- Quick-release seat between a gimbal's long plate and a 6 kg camera's own plate.
- Datum: the long plate's top face z = 0, its centreline y = 0; x along it.
- From below, two 1/4-20 screws stand 5 proud through a slot on the centreline.
- Camera plate, 38 long: 38 wide at its underside with a 0.6 land, then 45° flanks; a 42 wide flange starts 3.8 above its underside. It slides in along x.
- A separate jaw, 19 long, draws it down on one side. Jaw: upright M4 bolt 27.5 from the centreline, back at 33.5.
- An M5 index plunger on the other side, pin 2.5, reaches 13.2 in from its face. It must end 16.5 from the centreline, 1.4 above the camera plate's underside.
- With the jaw loose, the camera must stay down. Its centre is 66 above the camera plate's underside, and it may hang sideways: 3.9 N m.
- Keep it low. 12,000 a year.

The dovetail runs straight through, so the riser is a 38 mm length of 6063-T6 extrusion. Milling then cuts the outline and the jaw's gap.

The floor is 5.5 mm thick. The screws come up 5 mm, so they end 0.5 mm short of the camera plate.

Both sides have fixed lips, so a loose jaw can't release the camera. The left lip is the reference; the right one has 0.3 mm of play and a 19.6 mm gap for the jaw, which leaves two stubs of 9.2 mm. If they alone hold a camera that hangs sideways, 3.9 N m over 36 mm is about 110 N, and roughly 20 MPa at their 3.1 mm root.

A tongue on the right carries the jaw's bolt, and a rib 1.5 mm high at its end backs the jaw's heel. On the left a lobe reaches out to 29.7 mm for the plunger. It is 1.5 mm higher than the lips, which leaves 1.1 mm of metal above the M5 thread.

The model, in FreeCAD:

```python
"""Riser. Both lips keep the camera plate down; the jaw lies in a gap of the right one, the safety pin in the left one.

The long plate's top face is at z = -66 here; left is +y."""

import math

import FreeCAD as App
import Part
from FreeCAD import Vector

PLATE_FACE = -66
SAFETY_L = 13.2
HEEL_RIB = 1.5
CATCH_D = 2.5
RISER_L = 38
RISER_HALF = 23
RISER_FLOOR = -60.5
RISER_TOP = -57
RISER_CORNER = 4
RISER_BOLT_Y = -27.5
RISER_JAW_L = 19
RISER_JAW_BACK = -33.5
CAMERA_PIN, PIN_LOBE_HALF, PIN_LOBE_TOP = (Vector(0, 29.7, -59.1), Vector(0, -1, 0)), 5.5, -55.5  # keeps the camera plate in the riser
ARCA_HALF, ARCA_LAND = 19, 0.6  # Arca-type dovetail, 38 wide, 45 deg flanks
SHOE_HALF = 21
QUARTER, QUARTER_PITCH = 6.35, 1.27  # 1/4-20 UNC
RISER_SCREWS = (-9, 9)
PITCH = {2: 0.4, 2.5: 0.45, 3: 0.5, 4: 0.7, 5: 0.8, QUARTER: QUARTER_PITCH}
DOWN = Vector(0, 0, -1)


def safety_holes(at, along):
    """Take an index plunger."""
    return [(at, along, 5, 7.9, 6.7), (at, along, CATCH_D + 0.1, SAFETY_L + 0.3, 0)]


# position, direction, diameter, depth, thread length
RISER_HOLES = [*[(Vector(x, 0, RISER_FLOOR), DOWN, QUARTER, 10, 8.1) for x in RISER_SCREWS],
               (Vector(0, RISER_BOLT_Y, RISER_FLOOR), DOWN, 4, 8.3, 7.1),
               *safety_holes(*CAMERA_PIN)]


def outline(points, z):
    """A right-angled polygon at height z; the third number rounds that corner."""
    corners = [Vector(x, y, z) for x, y, r in points]
    arcs = []
    for i, corner in enumerate(corners):
        r = points[i][2]
        back = (corners[i - 1] - corner).normalize()
        ahead = (corners[(i + 1) % len(corners)] - corner).normalize()
        middle = corner + (back + ahead) * (r * (1 - math.sqrt(0.5)))
        arcs.append((corner + back * r, middle, corner + ahead * r))
    edges = []
    for arc, following in zip(arcs, arcs[1:] + arcs[:1]):
        edges.append(Part.Arc(*arc).toShape())
        edges.append(Part.LineSegment(arc[2], following[0]).toShape())
    return Part.Wire(edges)


def both_sides(half):
    """A section from its half on the plus side."""
    return [*half, *[(-p[0], *p[1:]) for p in reversed(half)]]


def core_size(d):
    return round((d - PITCH[d]) * 20) / 20


def drilled(holes):
    """What drill and tap take away."""
    cuts = []
    for at, along, d, depth, thread in holes:
        r = (core_size(d) if thread else d) / 2
        cuts.append(Part.makeCylinder(r, depth + 1, at - along, along))
        cuts.append(Part.makeCone(r, 0, 0.6 * r, at + along * depth, along))
        if thread:
            cuts.append(Part.makeCylinder(d / 2, thread + 1, at - along, along))
    return cuts


def arca_flank(z, play=0.0):
    return (ARCA_HALF + play - (z - RISER_FLOOR - ARCA_LAND), z)


def on_right(points):
    return [(-y, z) for y, z in points]


RISER_RIGHT, RISER_LEFT, SHOE_CLEAR, JAW_ROOM = RISER_JAW_BACK - 2, CAMERA_PIN[0].y, SHOE_HALF + 0.4, RISER_JAW_L / 2 + 0.3
RISER_SECTION = [(RISER_RIGHT, PLATE_FACE), (RISER_LEFT, PLATE_FACE), (RISER_LEFT, PIN_LOBE_TOP), (SHOE_CLEAR, PIN_LOBE_TOP), (SHOE_CLEAR, RISER_TOP),
                 arca_flank(RISER_TOP), arca_flank(RISER_FLOOR), *on_right([arca_flank(RISER_FLOOR, 0.3), arca_flank(RISER_TOP, 0.3)]),
                 (-RISER_HALF, RISER_TOP), (-RISER_HALF, RISER_FLOOR), (RISER_JAW_BACK, RISER_FLOOR), (RISER_JAW_BACK, RISER_FLOOR + HEEL_RIB),
                 (RISER_RIGHT, RISER_FLOOR + HEEL_RIB)]
RISER_PLAN = [(JAW_ROOM, RISER_RIGHT, 2), (JAW_ROOM, -RISER_HALF, 4.2), (RISER_L / 2, -RISER_HALF, RISER_CORNER), (RISER_L / 2, RISER_HALF, RISER_CORNER),
              (PIN_LOBE_HALF, RISER_HALF, 4.2), (PIN_LOBE_HALF, RISER_LEFT, 2)]  # its front half

section = [Vector(-RISER_L / 2, y, z) for y, z in RISER_SECTION]
riser = Part.Face(Part.makePolygon(section + section[:1])).extrude(Vector(RISER_L, 0, 0))
plan = Part.Face(outline(both_sides(RISER_PLAN), PLATE_FACE)).extrude(Vector(0, 0, 12))
riser = riser.common(plan)
riser = riser.cut(Part.makeBox(2 * JAW_ROOM, RISER_HALF + 1, 5, Vector(-JAW_ROOM, -RISER_HALF - 1, RISER_FLOOR)))
for hole in drilled(RISER_HOLES):
    riser = riser.cut(hole)

result = riser.removeSplitter()
Part.show(result)
```
